This part holds up the fixed sheet cover over a robot track. The cover keeps wood chips off the rails, and the robot's carriage passes over and around it.

- It stands on a steel cross-plate 180 mm wide (along the track) and carries the underside of the cover's flat roof 479 mm above that plate.
- The cover is screwed down from above with M6 screws, 310 mm either side of the track's middle. There is no access from below once it is on.
- Each cover length weighs about 35 kg and rests on two supports; chips add a little.
- Parts of the moving carriage pass 415 mm either side of the middle, so stay within 400 mm.
- Indoors, dusty.
- 300 a year.

The load is small, about 18 kg of cover for each support, so height and screw access settle the shape. One piece of 3 mm S235 sheet, laser-cut and folded twice, makes a C: a 50 mm foot, a web 479 mm high and a 50 mm top flange. It needs no tool of its own, and the foot gives a straight edge to weld to the cross-plate.

The piece is 700 mm wide. That leaves 40 mm beyond each screw and keeps its ends 65 mm from the passing carriage.

The cover's screws can't be held from below, so the top flange has two 8.7 mm holes for self-clinching M6 nuts, 620 mm apart. They are pressed in before the cover goes on. The inside bend radius is 4 mm at both folds.

The model, in CadQuery:

```python
"""Cover support."""

import cadquery as cq

CLINCH = {4: (5.4, 7.9, 2), 6: (8.7, 11, 4)}  # self-clinching nuts: hole, body, height
PLATE_T = 19.05
SHEET_T, SUPPORT_T, BEND_R, COVER_Z = 1.9, 3.04, 4, 500
SUPPORT_W, SUPPORT_D, SUPPORT_H = 700, 50, COVER_Z - SHEET_T - PLATE_T
SUPPORT_HOLES = [(0, -310), (0, 310)]


def make_channel(depth, height, t, length):
    """Folded sheet: the section lies in x and z, and runs along y."""
    inside = (
        cq.Workplane("XY", origin=(-t, 0, t))
        .box(depth, length, height - 2 * t, centered=(True, True, False))
        .edges("|Y and >X")
        .fillet(BEND_R)
    )
    return (
        cq.Workplane("XY")
        .box(depth, length, height, centered=(True, True, False))
        .edges("|Y and >X")
        .fillet(BEND_R + t)
        .cut(inside)
    )


result = (
    make_channel(SUPPORT_D, SUPPORT_H, SUPPORT_T, SUPPORT_W)
    .faces(">Z")
    .workplane(origin=(0, 0, SUPPORT_H))
    .pushPoints(SUPPORT_HOLES)
    .hole(CLINCH[6][0], SUPPORT_T)
)
```
